- Connects a thin transformer wire to a terminal screw on an insulating block.
- Datum: the screw's axis, on the block's upright back face.
- Screw: M3, round head 5.5 mm across, tightened with a screwdriver; the clip lies under the head and must not swing round with it.
- Block: its flat top is 5.5 mm above the axis and 9 mm deep. Ribs stand 5.7 mm to the left and right. A ledge lies 9.5 mm below the axis.
- Wire: 0.8 mm, rising along the back face from the ledge; it is soldered on.
- Current: under a milliampere, at a few volts.
- Needed: 1,600 a year.

Soldering and bending both suit thin cartridge brass, so I cut the clip by laser from 0.5 mm sheet, bend it once and nickel plate it.

It is a strip 6 mm wide, which fits easily between the ribs, with a 3.2 mm hole for the screw. The upper end folds over the top of the block, 0.5 mm above it, and reaches 5 mm across it. When the screw is tightened the clip can turn only about 8 degrees before the fold touches, so the soldered wire is not dragged round. The bend has an inside radius of 0.5 mm, equal to the thickness.

The wire's eye is 1.5 mm across and 4.5 mm below the screw. Its edge is 1 mm clear of the screw head, so the solder joint stays out from under it. The strip ends 6.5 mm down, 3 mm above the ledge.

The part in FreeCAD (millimetres):

```python
"""Terminal clip. Lies under a terminal screw's head, takes a lead-out in its eye, and is folded over the top of the ribbed block.

Drawn lying down: +x is up on the block, z is the screw's axis, the head bears at z = 0 and the block's back face is at z = 0.5.
"""

import math

import FreeCAD as App
import Part
from FreeCAD import Vector

CLEAR = {3: 3.2, 4: 4.2}
FLANGE_T = 4.5
WEB_H = 15
TERMINAL_Z = 14
OUTLET_D = 1.5
TAG_W = 6
TAG_L = 23
TAG_T = 0.5
CLIP_EYE, CLIP_TAIL, CLIP_L = 4.5, 6.5, 5.5
CLIP_KNEE = FLANGE_T + WEB_H - TERMINAL_Z + 1.5 * TAG_T


def bent(tail, knee, height, t, width):
    """Strip of thickness t, lying from -tail to a middle line at knee and then upright to height, bent with an inside radius of t."""
    outside = knee + t / 2
    y = -width / 2
    bend = Vector(outside - 2 * t, y, 2 * t)
    diagonal = Vector(math.sqrt(0.5), 0, -math.sqrt(0.5))

    p1 = Vector(-tail, y, 0)
    p2 = Vector(outside - 2 * t, y, 0)
    p3 = Vector(outside, y, 2 * t)
    p4 = Vector(outside, y, height)
    p5 = Vector(outside - t, y, height)
    p6 = Vector(outside - t, y, 2 * t)
    p7 = Vector(outside - 2 * t, y, t)
    p8 = Vector(-tail, y, t)
    profile = Part.Wire([
        Part.LineSegment(p1, p2).toShape(),
        Part.Arc(p2, bend + diagonal * (2 * t), p3).toShape(),
        Part.LineSegment(p3, p4).toShape(),
        Part.LineSegment(p4, p5).toShape(),
        Part.LineSegment(p5, p6).toShape(),
        Part.Arc(p6, bend + diagonal * t, p7).toShape(),
        Part.LineSegment(p7, p8).toShape(),
        Part.LineSegment(p8, p1).toShape(),
    ])
    return Part.Face(profile).extrude(Vector(0, width, 0))


r = TAG_W / 2
a = Vector(-TAG_L, r, r - CLIP_L)
b = Vector(-TAG_L, r, CLIP_L - r)
c = Vector(-TAG_L, -r, CLIP_L - r)
d = Vector(-TAG_L, -r, r - CLIP_L)
slot = Part.Wire([
    Part.LineSegment(a, b).toShape(),
    Part.Arc(b, Vector(-TAG_L, 0, CLIP_L), c).toShape(),
    Part.LineSegment(c, d).toShape(),
    Part.Arc(d, Vector(-TAG_L, 0, -CLIP_L), a).toShape(),
])
outline = Part.Face(slot).extrude(Vector(2 * TAG_L, 0, 0))
screw_hole = Part.makeCylinder(CLEAR[3] / 2, TAG_T)
eye = Part.makeCylinder(OUTLET_D / 2, TAG_T, Vector(-CLIP_EYE, 0, 0))

result = (
    bent(CLIP_TAIL, CLIP_KNEE, CLIP_L + 1, TAG_T, TAG_W)
    .common(outline)
    .cut(screw_hole)
    .cut(eye)
    .removeSplitter()
)
Part.show(result)
```
